- Couples a fixed drive shaft to a rotor in a hopper that is lowered in from above and lifted out for washing.
- Datum: the shaft's axis, at the root of its tongue; distances run toward the hopper.
- Shaft: steel tongue 6 mm thick on a 12 mm shaft, 8 mm long, with a 3.2 mm hole along its width at 4 mm. It is parked with that width level.
- Rotor: steel blade 6 mm thick, from 10.5 to 18.5 mm. It is parallel for 5.5 mm either side of the axis, then tapers to 1.2 mm at 8.55 mm. It arrives slightly turned.
- The axes may lie 1 mm apart in any direction.
- Torque 5 N m, peak 8, at up to 25 rpm.
- Room: gearbox face at -1, with a 22 mm shaft seal that stands out to -0.6; hopper face at 19, with the rotor's 17.5 mm shoulder that stands out to 18.5; and a 39 mm hole around it.
- Wet, no grease near food. 600 a year.

Two axes that may miss each other by 1 mm call for a floating disc with crossed slots. I make it 36 mm across and 18 mm long, which leaves 0.6 mm to the seal, 0.5 mm to the rotor's shoulder and 1.5 mm all round.

The rear pocket is 6.1 mm wide and 19 mm long, so the disc slides along the shaft's tongue. A cross hole of 2.98 mm grips a 3 mm pin, which passes loosely through the tongue and keeps the disc on when the hopper is out.

The front slot, square to the pocket, is 6.3 mm wide at the middle and opens by 20° on each side toward both mouths. A descending blade therefore turns itself into line.

The steel faces are narrow: 8 N m presses with 8,000/11 = 730 N on each side of the blade, and with 8,000/10.4 = 770 N on each side of the tongue. Phosphor bronze takes that edge load and slides on steel without grease. The disc is turned, then milled from both faces. Its wear is to be tested.

The part in build123d (millimetres):

```python
"""Drive dog. An Oldham disc: it floats on its pin along the drive shaft's tongue.

z = 0 is the face toward the hopper, and z runs toward the gearbox; the tongue's root lies at z = 18.
"""

import math
from build123d import *

SEAM = 0.2
SHAFT_D = 12
DOG = (36, 18)
DOG_FLOAT = 1
DOG_PIN = (3, 30)
DOG_FLARE = (8, 20)
TONGUE = (6, 8)
CUT = Mode.SUBTRACT


def across(axis, at):
    """The sketch plane square to an axis; its coordinates are the other two, in the order x, y, z."""
    return {"X": Plane.YZ.offset(at), "Y": Plane.XZ.offset(-at), "Z": Plane.XY.offset(at)}[axis]


def prism(sketch, axis, start, end):
    with BuildPart() as body:
        with BuildSketch(across(axis, start)):
            add(sketch)
        extrude(amount=(end - start) * (-1 if axis == "Y" else 1))
    return body.part


def rounded(size, radius, about=(0, 0), grow=0):
    with BuildSketch() as sketch:
        with Locations(about):
            RectangleRounded(size[0] + 2 * grow, size[1] + 2 * grow, radius + grow)
    return sketch.sketch


def outline(points):
    """A polygon; a point's third number is the radius of that corner."""
    with BuildSketch() as sketch:
        with BuildLine():
            Polyline(*[p[:2] for p in points], close=True)
        make_face()
        for p in points:
            if len(p) > 2:
                fillet(sketch.vertices().sort_by_distance((*p[:2], 0))[0], p[2])
    return sketch.sketch


def pins(axis, span, spots, d, mode=Mode.ADD):
    with Locations(across(axis, sum(span) / 2)):
        with Locations(*spots):
            Cylinder(d / 2, abs(span[1] - span[0]), mode=mode)


def holes(axis, span, spots, d):
    pins(axis, span, spots, d, CUT)


def turned(profile):
    """A body of revolution about z from (diameter, z) points."""
    with BuildPart() as body:
        with BuildSketch(Plane.XZ):
            add(outline([(d / 2, z) for d, z in profile]))
        revolve(axis=Axis.Z)
    return body.part


def lean(degrees, length):
    return length * math.tan(math.radians(degrees))


def both(half):
    return -half, half


def dog_slot():
    """Parallel in the middle, and flared toward both mouths."""
    (straight, flare), half, far = DOG_FLARE, TONGUE[0] / 2 + 0.15, DOG[0] / 2 + 4
    mouth = half + lean(flare, far - straight)
    side = [(mouth, -far, 3), (half, -straight), (half, straight), (mouth, far, 3)]
    return outline(side + [(-x, -y, *rest) for x, y, *rest in side])


def dog_pocket():
    wide = TONGUE[0] + 0.1
    return rounded((math.ceil(math.sqrt(SHAFT_D**2 - TONGUE[0] ** 2) + wide + 2 * DOG_FLOAT), wide), 2.8)


def dog_profile():
    d, long = DOG
    return [(0, 0), (d - 3, 0), (d, 1.5), (d, long), (0, long)]


d, long = DOG
with BuildPart() as dog:
    add(turned(dog_profile()))
    add(prism(dog_slot(), "Z", 0, TONGUE[1]), mode=CUT)
    add(prism(dog_pocket(), "Z", long - TONGUE[1] - SEAM, long), mode=CUT)
    holes("X", both(d), [(0, long - TONGUE[1] / 2)], DOG_PIN[0] - 0.02)

result = dog.part
```
